In the ball joint of a small car mirror, this part presses on the back of a 7 mm plastic ball so that friction holds the aim. All sizes are from the ball's centre. The plastic housing in front ends in a flat 1.5 mm behind it, about 9 mm wide at the socket's mouth, 2.5 mm below, and 12.5 mm wide 14.5 mm above. A pocket in that flat, 6.4 x 2.4 mm and centred 16 mm above, has its floor 0.5 mm in front of the ball's centre. An M2.5 screw, 6.5 mm above, runs forward into the housing. Under its head, 7.3 mm behind the centre, sit three disc springs of 8 mm diameter and 0.6 mm free height each, which push with a lasting 190 N. The ball needs at least 100 N. The part must match bright chrome trim, in rain and at 70 °C. We need 100,000 a year.

I treat the part as a lever. A heel stands in the pocket, the springs push in between, and the ball gets 190 × 9.5/16 = 113 N. The face stays 0.4 mm off the housing's flat, so none of the force is lost there.

The load never lets up. The discs press on an 8 mm ring, which leaves 0.49 N m beside the screw hole. On 7.3 x 4.1 mm that is some 24 MPa, too much for a plastic in the sun. Die-cast zinc carries it and takes the same chrome as the trim. Everything draws front to back, with 1.5° of draft on the heel, cup and screw hole, so a plain two-part die makes it.

The discs sit in a cup of 8.2 mm bore. It is 1.8 mm deep, the full free height of the stack, so no disc can hang on its rim as the screw goes down. The seat's lip closes to 6.4 mm under the ball and helps to keep the head on.

CAD program (FreeCAD, mm):

```python
"""Clamp plate."""

from math import radians, sqrt, tan

import FreeCAD as App
import Part
from FreeCAD import Vector

DRAFT = 1.5  # degrees, of the casting
BALL_D = 7
SOCKET_DROP = 2.5  # from the centre of the ball's seat down to the mouth
BOSS = [  # x, y, z from the seat; half width, half depth
    (0, 0, -SOCKET_DROP, 4.7, 4.8), (0, 0, 1.5, 5.1, 5.2), (0, 0, 5.5, 5.5, 5.6), (-0.3, -0.3, 10, 6.1, 6.1),
    (-0.9, -1.6, 14.5, 6.9, 7.3), (-2.0, -4.9, 18.5, 7.2, 7.7), (-3.5, -9, 21, 6.8, 7.2)]
BOSS_EDGE_R = 0.4
BOSS_FLAT = 1.5  # behind the seat's centre, where the clamp plate takes over
LIP_D, MOUTH_D = 6.4, 7
PLATE_GAP = 0.4  # stays open, so that the springs' force goes onto the ball
PLATE_FACE = BOSS_FLAT + PLATE_GAP
PLATE_TOP, PLATE_END_R = 18, 7
HEEL_Z, HEEL_LENGTH, HEEL_WIDTH = 16, 6, 2
POCKET_DEPTH = 2
CUP_D, CUP_BORE, CUP_FLOOR, CUP_DEPTH = 10.2, 8.2, 6, 1.8  # guides the disc springs over their free height
PINCH_Z = 6.5
PINCH_CLEAR_D = 2.9

X, Y, Z = Vector(1, 0, 0), Vector(0, 1, 0), Vector(0, 0, 1)


def level_ellipse(x, y, z, a, b):
    """A level ellipse, which starts on its long axis."""
    centre = Vector(x, y, z)
    edge = Part.Ellipse(centre, max(a, b), min(a, b)).toShape()
    if b > a:
        edge.rotate(centre, Z, 90)
    return Part.Wire([edge])


def flowing(rows):
    """A smooth body through level ellipses."""
    sections = [level_ellipse(*row) for row in rows]
    return Part.makeLoft(sections, True, False, False, 8)


def boss():
    """The outside of the socket, about the centre of its seat."""
    body = flowing(BOSS)
    bottom = min(body.Faces, key=lambda face: face.CenterOfMass.z)
    return body.makeFillet(BOSS_EDGE_R, bottom.Edges)


def ball_seat():
    """The room for the ball, with the lip under it and the flared mouth."""
    r, lip_r = BALL_D / 2, LIP_D / 2
    top = Vector(0, 0, r)
    lip = Vector(lip_r, 0, -sqrt(r**2 - lip_r**2))
    mouth = Vector(MOUTH_D / 2, 0, -SOCKET_DROP)
    bottom = Vector(0, 0, -SOCKET_DROP)
    profile = Part.Wire([
        Part.Arc(top, Vector(r, 0, 0), lip).toShape(),
        Part.makeLine(lip, mouth),
        Part.makeLine(mouth, bottom),
        Part.makeLine(bottom, top),
    ])
    return Part.Face(profile).revolve(Vector(0, 0, 0), Z, 360)


def facing_back(shape, y, z=0):
    """Stands a shape drawn on XY across the mirror's axis, so that its Z points to the back."""
    placed = shape.copy()
    placed.Placement = App.Placement(Vector(0, y, z), App.Rotation(-X, Z, Y, "XYZ")).multiply(shape.Placement)
    return placed


def drafted_slot(length, width, depth, draft):
    """A slot along Y that rises along Z; a positive draft narrows it."""
    r1 = width / 2
    r2 = r1 - depth * tan(radians(draft))
    end = (length - width) / 2
    round_end = Part.makeCone(r1, r2, depth, Vector(0, end, 0), Z, 180)
    other_end = round_end.copy()
    other_end.rotate(Vector(0, 0, 0), Z, 180)
    section = Part.makePolygon([
        Vector(-r1, -end, 0),
        Vector(-r2, -end, depth),
        Vector(r2, -end, depth),
        Vector(r1, -end, 0),
        Vector(-r1, -end, 0),
    ])
    middle = Part.Face(section).extrude(Vector(0, 2 * end, 0))
    return middle.multiFuse([round_end, other_end]).removeSplitter()


def drafted_round(diameter, y, depth, draft):
    """A round body on the screw's axis, from y to the back; a positive draft narrows it."""
    r = diameter / 2
    return Part.makeCone(r, r - depth * tan(radians(draft)), depth, Vector(0, y, PINCH_Z), Y)


def heel():
    """The clamp plate's heel."""
    slot = drafted_slot(HEEL_LENGTH, HEEL_WIDTH, POCKET_DEPTH + PLATE_GAP, -DRAFT)
    slot.rotate(Vector(0, 0, 0), Z, 90)
    return facing_back(slot, BOSS_FLAT - POCKET_DEPTH, HEEL_Z)


outline = facing_back(drafted_slot(2 * PLATE_TOP, 2 * PLATE_END_R, BALL_D, DRAFT), PLATE_FACE)

# Cup for the springs, the screw's hole and the ball's seat
cup = drafted_round(CUP_D, PLATE_FACE, CUP_FLOOR + CUP_DEPTH - PLATE_FACE, DRAFT)
cup_bore = drafted_round(CUP_BORE, CUP_FLOOR, CUP_DEPTH, -DRAFT)
screw_hole = drafted_round(PINCH_CLEAR_D, PLATE_FACE, CUP_FLOOR, -DRAFT)
plate = boss().fuse(cup).common(outline).fuse(heel())
plate = plate.cut(cup_bore).cut(screw_hole).cut(ball_seat())

result = plate
Part.show(result)
```
